At both ends of each seat that carries a laser cutter's gantry, one part must join the rail's bellows to the seat and also meet a rubber buffer when the gantry overruns. Measured outward from the rail's middle and up from the seat's underside, the seat is 25 mm thick and has M6 threads in its end at 0 and 65 mm, 10 mm up, while the top strip of the bellows' frame spans -60 to 165 mm, 42 to 66 mm up, with holes for M5 screws at -27.5 and 132.5 mm, 56 mm up; below it the frame has 12 mm cut-outs for the M6 screws' heads. The 30 mm buffer is centred at 105 mm, 10 mm below the underside, and may take half of the drives' peak push of 6650 N; a rack lies between 38 and 62 mm with its top 3 mm below the underside, and the yearly need is 480.

The bellows' screws lie 31 mm above the seat's top and the buffer's centre 10 mm below its underside, so a flat plate on the seat's end reaches both. It is 225 mm wide and 66 mm high, and its lower edge is level with the seat's underside, 3 mm above the rack.

Only beside the rack does a tongue go lower. It is 50 mm wide and 26 mm deep, and covers the whole buffer. Half the peak push is 3325 N. At the seat's edge that gives 3325 x 10 / (50 x 5² / 6) = 160 MPa in 5 mm mild steel. A 4 mm plate would see 249 MPa and yield.

Two clearance holes take the M6 screws, and two M5 threads take the bellows. All holes go right through, so the plate can be turned round to fit all four places. It is laser-cut, tapped, and powder-coated with its threads masked.

CAD program (FreeCAD, mm):

```python
"""Bellows link.

y runs outward from the machine's middle, z up from the floor: the rail's middle is at y = 950, the seat's underside at z = 830.
"""

import FreeCAD as App
import Part
from FreeCAD import Vector

SEAT_Z = (830, 855)
LINK_T = 5
Y_STOP_Y, Y_STOP_Z = 1055, 820
Y_BELLOWS_Y = (890, 1115)
EAR_TOP = 896
X = Vector(1, 0, 0)
CLEAR = {3: 3.2, 4: 4.5, 5: 5.5, 6: 6.6, 8: 9, 10: 11, 12: 13.5}  # ISO 273


def about(middle, size):
    return (middle - size / 2, middle + size / 2)


LINK_SCREWS = [(y, 840) for y in (950, 1015)]
EAR_Y, EAR_Z = about(sum(Y_BELLOWS_Y) / 2, 160), 886


def drill(shape, places, d):
    """Holes along X through the link, at (y, z) places."""
    holes = [Part.makeCylinder(d / 2, 2 * LINK_T, Vector(-LINK_T, y, z), X) for y, z in places]
    return shape.cut(holes)


# between an end seat and a bellows; its tongue meets the buffer
outline = [
    (Y_BELLOWS_Y[0], SEAT_Z[0]),
    (Y_STOP_Y - 25, SEAT_Z[0]),
    (Y_STOP_Y - 25, Y_STOP_Z - 16),
    (Y_STOP_Y + 25, Y_STOP_Z - 16),
    (Y_STOP_Y + 25, SEAT_Z[0]),
    (Y_BELLOWS_Y[1], SEAT_Z[0]),
    (Y_BELLOWS_Y[1], EAR_TOP),
    (Y_BELLOWS_Y[0], EAR_TOP),
]
points = [Vector(-LINK_T / 2, y, z) for y, z in outline]
plate = Part.Face(Part.makePolygon(points + points[:1])).extrude(X * LINK_T)
plate = drill(plate, LINK_SCREWS, CLEAR[6])
plate = drill(plate, [(y, EAR_Z) for y in EAR_Y], 5)

result = plate
Part.show(result)
```
